A pipe cutter's wheel is carried on a slide that the thumb pushes along the handle. Measure x from the wheel axis toward the knob, y from the same axis toward the handle's roof.

Requirements:
- Guide: two ribs at y 6.1 to 9.1, 14.1 mm apart; slot 16.55 mm wide above them to y 12.1, and 17.3 mm wide below.
- Wheel 20 mm across, hub 13 x 9.4 mm, in a holder 13.5 x 9 mm that ends at x 20. The holder moves back 2.5 mm, then seats. Its 3 mm cross pin is at x 14.4. The wheel's 6 mm axle stands out of the holder on both sides and has a hexagon head, 6.4 mm across flats, on one.
- Spring behind the holder: 7.5 mm outside, 11.5 mm long.
- Catch lever 5 mm wide on a 3 x 16 mm pin at (46.5, 3.7); its nut is 8.2 mm wide, x 55 to 67. Its spring, 4.5 mm outside, stands at (56.5, -5.4).
- Feed screw, 7.9 mm over its crests, at y 11.5, with its tip at x 39, to be supported sideways behind the nut.
- Stops: an 8 mm lug above y 15.9 meets x 68.5; a 13 mm collar meets x 76.5. Between them the slide runs 14.2 mm forward and 25.8 mm back from where it is drawn.
- 1,000 N cutting, 2,300 N on the forward stop; 50,000 a year.

Pockets from the nose, the top and both sides make this a die casting, in aluminium A380 with two side cores. Nickel plating covers the surfaces the thumb and the guide rub.

The fits that steer the wheel are milled: grooves 3.05 mm high on the 3 mm ribs, a 16.5 mm flange, and a holder pocket of 13.53 x 9.03 mm. Cast ears clear the holder's corners, so the milled corners can keep a radius. The cross pin's slots are longer than the travel, so the pocket floor takes the cutting force and the pin does not.

Behind the nut an eye 8 mm long surrounds the screw. It is bored 9.98 mm for a pressed 10 mm bronze bush, because the screw's crests run there under side load. The eye's faces are the two stops. Gussets start as high as the eye, reach about 17 mm forward on either side of the lug as they slope down, and brace the eye against the 2,300 N.

Two serrated humps underneath give the thumb a hold at each end.

CAD program (CadQuery, mm):

```python
"""Slide."""

import math
import cadquery as cq

DRAFT = 1.5  # of the castings, from their parting
FEED_Y = 11.5  # axis of feed screw and knob
OPEN = 25.8
SPRUNG = 2.5  # the wheel's travel against its spring: more than the catch can fall back
PRESS = 0.02  # by which the seats of the catch pin and the bush are tight
PIN_D = 3
BEVEL = 28  # slope of the broad bevel along the underside
FLANGE_W = 16.55
RIB_LOW = 6.1
RIB_TOP = 9.1
GUIDE_TOP = 12.1
SLIDE_W, SLIDE_NECK, GUIDE_PLAY, SLIDE_STOCK = 17, 13.3, 0.05, 0.3
EYE_X, EYE_L, EYE_W, EYE_TOP = 68.5, 8, 12.8, 20  # backs the screw up, and is the stop both ways
BUSH_D, TROUGH_D = 10, 8.6  # the screw's crests run in an oil-soaked bush in the eye
GUSSET_L, GUSSET_FLAT = 22, 3  # either side of the screw, in front of the eye and as high
SLIDE_ROWS = [
    (EYE_X + EYE_L, GUIDE_TOP, 0.8, SLIDE_W, 0.4),
    (0.7, GUIDE_TOP, 1.2, SLIDE_W, 0.4),
    (0.7, 9.3, 1, SLIDE_W, 0.4),
    (3.3, 4.8, 1, SLIDE_W, 0.4),
    (3.3, -4.8, 1, SLIDE_W, 0.4),
    (0.3, -10, 3, SLIDE_W, 0.8),
    (0.3, -14.2, 3.2, SLIDE_W, 1.4),
    (4.8, -14.2, 3.2, SLIDE_W, 0.6, (4.2, -12.4)),
    (11, -9.4, 14, SLIDE_W, 0.6, (10.3, -7.4)),
    (49.8, -6.7, 3, SLIDE_W, 0.6, (50.4, -4.8)),
    (55, -10.5, 6, SLIDE_W, 0.6, (55.3, -8.4)),
    (61.5, -8, 6, SLIDE_W, 0.6, (60, -6.7)),
    (63.5, -1.2, 1.5, SLIDE_W, 1.5),
    (EYE_X + EYE_L, 1.5, 0.8, SLIDE_W, 0.6),
]
THUMB_GRIPS = [([(5.2, -14.3), (9.8, -11.3), (15.3, -9.7)], 9), ([(52, -8.8), (59, -9.5), (63.3, -3.5)], 11)]  # their run, grooves
NOTCH_X, NOTCH_D = 3.3, 8.6  # room for the axle's head
CROSS_PIN_X, SLOT_W, SLOT_L = 14.4, 3.2, 6.5
POCKET_CORNER = 2.1  # of the holder's milled pocket; cast ears clear the holder's edges
WHEEL_SPRING = {"wire": 0.8, "outer": 7.5, "active_coils": 6, "free_length": 20.5, "fitted_length": 11.5}  # 21 to 27 N
WHEEL_D, HUB_D = 20, 13
HUB_W = 9.4
HOLDER_H = 9
HOLDER_END, HOLDER_W, HOLDER_PLAY, FORK_GAP = 20, 13.5, 0.03, 9.55
CATCH_W = 5
CATCH_PIVOT = (46.5, 3.7)
NUT_X = 55
NUT_W = 8.2
CATCH_FLOOR, CATCH_SPRING_AT = 0.5, (56.5, -5.4)
CATCH_SPRING = {"wire": 0.4, "outer": 4.5, "active_coils": 6, "free_length": 12, "fitted_length": 8}
SCREW_TIP = 39


def tan(degrees):
    return math.tan(math.radians(degrees))


def bow(a, b, c, weight):
    """Cubic control points of the conic from a to c with its tangents meeting in b."""
    pull = 4 * weight / (3 * (1 + weight))
    return [a, a + (b - a) * pull, c + (b - c) * pull, c]


def along(line, t):
    """The point at t on the cubic with these control points."""
    a, b, c, d = line
    return a * (1 - t) ** 3 + b * (3 * t * (1 - t) ** 2) + c * (3 * t ** 2 * (1 - t)) + d * t ** 3


def closest(shapes, point):
    """The one of the shapes next to the point."""
    spot = cq.Vertex.makeVertex(*point.toTuple())
    return min(shapes, key=lambda shape: shape.distance(spot))


def ruled(line, other):
    return cq.Face.makeRuledSurface(cq.Edge.makeBezier(line), cq.Edge.makeBezier(other))


def rounded_edge(levels):
    """The rounded edge of a casting where it runs round a corner."""
    sections = []
    for n in range(9):
        a, b, c = [along(level, n / 8) for level in levels[1:]]
        inside = a + c - b
        sections.append(cq.Wire.assembleEdges([
            cq.Edge.makeBezier(bow(a, b, c, 0.75)),
            cq.Edge.makeLine(c, inside),
            cq.Edge.makeLine(inside, a),
        ]))
    middle = bow(*[along(level, 0.5) for level in levels[1:]], 0.75)
    return closest(cq.Solid.makeLoft(sections).Faces(), along(middle, 0.5))


def skin(rows):
    """A casting with rounded corners and edges, drafted both ways from z = 0. Its rows run anticlockwise."""
    corners, nets, bends = [cq.Vector(*row[:2]) for row in rows], [], []
    sides = [corner - corners[k - 1] for k, corner in enumerate(corners)]
    turns = [(a.normalized(), b.normalized()) for a, b in zip(sides, sides[1:] + sides[:1])]
    for corner, (a, b), (_, _, _, width, edge, *crease) in zip(corners, turns, rows):
        inward = cq.Vector(0, 0, 1).cross(a + b) * (1 / (1 + a.dot(b)))
        top = width / 2 - (tan(BEVEL) * (cq.Vector(*crease) - corner).Length / inward.Length if crease else 0)
        wall = [corner + inward * (z * tan(DRAFT)) + cq.Vector(0, 0, z) for z in (0, top - edge, top)]
        nets.append([*wall, cq.Vector(*crease[0], width / 2) if crease else wall[2] + inward * edge])
    for k, (a, b) in enumerate(turns):
        half, after = math.acos(min(a.dot(b), 1)) / 2, (k + 1) % len(rows)
        reach = rows[k][2] * math.tan(half)
        ends = [[p + (q - p) * (reach / side.Length) for p, q in zip(nets[k], nets[n])]
                for n, side in ((k - 1, sides[k]), (after, sides[after]))]
        bends.append([bow(p, q, r, math.cos(half)) for p, q, r in zip(ends[0], nets[k], ends[1])])
    faces, rim = [], []
    for k, levels in enumerate(bends):
        start, last = [level[0] for level in levels], [level[-1] for level in bends[k - 1]]
        # the straight side before the corner
        faces.append(ruled(last[:2], start[:2]))
        faces.append(ruled(bow(*last[1:], 0.75), bow(*start[1:], 0.75)))
        # the corner, its wall running the same way as the edge above
        rounding = rounded_edge(levels)
        foot = closest(rounding.Edges(), along(levels[1], 0.5))
        walls = [cq.Face.makeRuledSurface(cq.Edge.makeBezier(line), foot) for line in (levels[0], levels[0][::-1])]
        faces += [max(walls, key=lambda face: face.Area()), rounding]
        rim += [cq.Edge.makeLine(last[3], start[3]), closest(rounding.Edges(), along(levels[3], 0.5))]
    faces.append(cq.Face.makeFromWires(cq.Wire.assembleEdges(rim)))
    shell = cq.Shell.makeShell(faces + [face.mirror("XY") for face in faces])
    return cq.Solid.makeSolid(shell).fix()


def nearest(edges, point):
    """The place on the edges next to the point."""
    edge = closest(edges, point)
    low, high = 0, 1
    for _ in range(35):
        a, b = (2 * low + high) / 3, (low + 2 * high) / 3
        if (edge.positionAt(a) - point).Length < (edge.positionAt(b) - point).Length:
            high = b
        else:
            low = a
    return edge.positionAt((low + high) / 2)


def side_core(outline, width, at, way, draft, radius):
    """The steel for a pocket of that outline: width across at the point at, and wider toward the angle way."""
    wedge = (
        cq.Workplane("XZ", origin=(0, 200, 0))
        .polyline([(x, side * (width / 2 + x * tan(draft))) for x, side in ((-40, -1), (140, -1), (140, 1), (-40, 1))])
        .close()
        .extrude(400)
        .rotate((0, 0, 0), (0, 0, 1), way)
        .translate((*at, 0))
    )
    return (
        cq.Workplane("XY", origin=(0, 0, -width))
        .polyline(outline)
        .close()
        .extrude(2 * width)
        .intersect(wedge)
        .edges()
        .fillet(radius)
    )


def slide_outside():
    plain = skin(SLIDE_ROWS)
    groove = cq.Solid.makeCone(0.35, 0.35 + SLIDE_W * tan(2 * DRAFT) / 2, SLIDE_W / 2)
    parting = cq.Workplane(obj=plain).edges(cq.selectors.BoxSelector((0, -15, -1), (EYE_X, 0, 1))).vals()
    runs = [(cq.Edge.makeThreePointArc(*[cq.Vector(*p) for p in run]), count) for run, count in THUMB_GRIPS]
    places = [nearest(parting, run.positionAt(k / (count - 1))) for run, count in runs for k in range(count)]
    grooves = [groove.moved(cq.Location(place)) for place in places]
    rib = (  # for the body's rib
        cq.Workplane("XY", origin=(EYE_X / 2, (RIB_LOW + RIB_TOP) / 2, SLIDE_NECK / 2 + SLIDE_STOCK))
        .rect(2 * EYE_X, RIB_TOP - RIB_LOW - 2 * SLIDE_STOCK)
        .extrude(2, taper=-2 * DRAFT)
    )
    notches = (
        cq.Workplane("XY", origin=(0, 0, FORK_GAP / 2 + 0.7))
        .moveTo(NOTCH_X, 0)
        .circle(NOTCH_D / 2)
        .moveTo(CROSS_PIN_X + (SLOT_L - PIN_D) / 2, 0)
        .slot2D(SLOT_L, SLOT_W)
        .extrude(4, taper=-0.5)
    )
    side = cq.Workplane(obj=grooves[0].fuse(*grooves[1:])).union(rib).union(notches)
    back = EYE_X + EYE_L - 0.1
    eye = [(back, EYE_TOP), (EYE_X - GUSSET_FLAT, EYE_TOP), (EYE_X - GUSSET_L, RIB_TOP), (back, RIB_TOP)]
    return (
        cq.Workplane(obj=plain)
        .cut(side)
        .cut(side.mirror("XY"))
        .union(cq.Workplane(obj=skin([(x, y, 0.7, EYE_W, 0.5) for x, y in eye])))
    )


def slide_cores():
    """What the side cores leave hollow: at the nose for wheel, holder and spring, on top for screw and catch."""
    floor, reach = HOLDER_END + SPRUNG - SLIDE_STOCK, 40
    nose = (
        cq.Workplane(cq.Plane((floor, 0, 0), (0, 1, 0), (-1, 0, 0)))
        .rect(HOLDER_H - 3 * SLIDE_STOCK, HOLDER_W - 3 * SLIDE_STOCK)
        .extrude(reach, taper=-0.5)
    )
    ear = cq.Sketch().rect(POCKET_CORNER + 0.6, POCKET_CORNER + 0.6).vertices().fillet(0.7).reset()
    for y in (-1, 1):  # the ears
        for z in (-1, 1):
            at = (floor + 2 * SLIDE_STOCK, y * (HOLDER_H - POCKET_CORNER) / 2, z * (HOLDER_W - POCKET_CORNER) / 2)
            nose = nose.union(cq.Workplane(cq.Plane(at, (0, 1, 0), (-1, 0, 0))).placeSketch(ear).extrude(reach, taper=-0.5))
    nose = nose.union(cq.Workplane(obj=cq.Solid.makeCone(
        WHEEL_SPRING["outer"] / 2 + 0.29, WHEEL_SPRING["outer"] / 2 + 0.15, HOLDER_END + WHEEL_SPRING["fitted_length"] - floor,
        cq.Vector(floor, 0, 0), cq.Vector(1, 0, 0))))
    for r, width in ((WHEEL_D / 2 + 0.4, 3.4), (HUB_D / 2 + 0.4, HUB_W + 0.6)):
        flat = r * tan(22.5)
        nose = nose.union(side_core(
            [(floor - reach, -r - 0.4), (SPRUNG + flat, -r), (SPRUNG + r, -flat), (SPRUNG + r, flat), (SPRUNG + flat, r), (floor - reach, r + 0.4)],
            width, (SPRUNG + r, 0), 180, 1, 0.5))

    x, y = CATCH_SPRING_AT
    top = side_core([(34.2, -16), (50.6, -16), (51.2, CATCH_FLOOR), (EYE_X - 0.8, CATCH_FLOOR), (EYE_X - 0.6, FEED_Y), (EYE_X - 0.6, 40), (33.2, 40)],
                    CATCH_W + 0.3, (0, -8), 90, 0.6, 0.4)
    top = top.union(side_core([(NUT_X - 0.6, 2.2), (EYE_X - 0.5, 2.2), (EYE_X + 0.8, 40), (NUT_X - 1.6, 40)], NUT_W + 0.4, (0, 2.2), 90, 1, 1))
    start = SCREW_TIP - OPEN - 1
    low, wide = FEED_Y - 0.1, (TROUGH_D + 0.98) / 2
    narrow = wide - 28.6 * tan(1)
    trough = cq.Workplane("YZ", origin=(start, 0, 0)).moveTo(FEED_Y, 0).circle(TROUGH_D / 2).extrude(NUT_X + 1 - start)
    trough = trough.union(
        cq.Workplane("YZ", origin=(start, 0, 0))
        .polyline([(low, -narrow), (low + 28.6, -wide), (low + 28.6, wide), (low, narrow)])
        .close()
        .extrude(NUT_X + 1 - start)
    )
    top = top.union(trough)
    top = top.union(cq.Workplane(obj=cq.Solid.makeCone(
        CATCH_SPRING["outer"] / 2 + 0.15, CATCH_SPRING["outer"] / 2 + 0.3, 7, cq.Vector(x, y, 0), cq.Vector(0, 1, 0))))
    return nose, top


nose, top = slide_cores()
slide = slide_outside().cut(nose).cut(top)
# grooves and flange, milled to the body's ribs
for low, high, width in ((RIB_LOW - GUIDE_PLAY / 2, RIB_TOP + GUIDE_PLAY / 2, SLIDE_NECK), (RIB_TOP, EYE_TOP, FLANGE_W - GUIDE_PLAY)):
    slide = slide.cut(
        cq.Workplane("YZ")
        .pushPoints([((low + high) / 2, side * (width + 3) / 2) for side in (-1, 1)])
        .rect(high - low, 3)
        .extrude(2 * EYE_X)
    )
# the holder's pocket
slide = slide.cut(
    cq.Workplane("YZ")
    .rect(HOLDER_H + HOLDER_PLAY, HOLDER_W + HOLDER_PLAY)
    .extrude(HOLDER_END + SPRUNG)
    .edges("|X")
    .fillet(POCKET_CORNER)
)
slide = slide.cut(cq.Workplane("YZ", origin=(EYE_X - 1, FEED_Y, 0)).circle((BUSH_D - PRESS) / 2).extrude(EYE_L + 2))
slide = slide.cut(cq.Workplane("XY", origin=(*CATCH_PIVOT, -SLIDE_W)).circle((PIN_D - PRESS) / 2).extrude(2 * SLIDE_W))

result = slide
```
